- One sits at each end of a servo motor's rotor core. Metal is drilled out of it to balance the rotor.
- Shaft: knurled seat, 14.04 mm across. A 16 mm collar backs the front disc.
- Core: its end face is the datum. The magnets end 0.25 mm short of it and are 30.6 mm across, and nothing may short their field from pole to pole.
- A glass bandage is wound over the magnets and runs 2 mm on to the disc.
- The finished rotor must pass through a 32 mm stator bore.
- Up to 6 mm of axial room.
- Speeds up to 5,600 rpm, temperatures up to 155 °C.
- 800 a year.

The disc lies 0.25 mm from the magnets' ends, so steel is out: it would carry flux from pole to pole. Brass is not magnetic, drills cleanly, and weighs about three times as much as aluminium, so small holes do more. A hole 3 mm across and 3 mm deep removes 0.18 g.

It is turned from bar and bored 14 H7, which makes a press fit on the knurl. The outside is 30.6 mm, level with the magnets, so the bandage runs on without a step.

At 4 mm thick, 2 mm lie under the bandage and 2 mm stay bare. The holes go into the open end face. All round edges have a 0.3 mm chamfer, which starts the disc on the shaft and spares the glass tape.

CAD program (FreeCAD, mm):

```python
"""Balance disc."""

import FreeCAD as App
import Part
from FreeCAD import Vector

EDGE = 0.3
CORE_D = 25.6
MAGNET_T = 2.5
ROTOR_D = CORE_D + 2 * MAGNET_T
DISC_T = 4
CORE_SEAT_D = 14

disc = Part.makeCylinder(ROTOR_D / 2, DISC_T)
disc = disc.cut(Part.makeCylinder(CORE_SEAT_D / 2, DISC_T + 2, Vector(0, 0, -1)))
disc = disc.makeChamfer(EDGE, [e for e in disc.Edges if isinstance(e.Curve, Part.Circle)])

result = disc
Part.show(result)
```
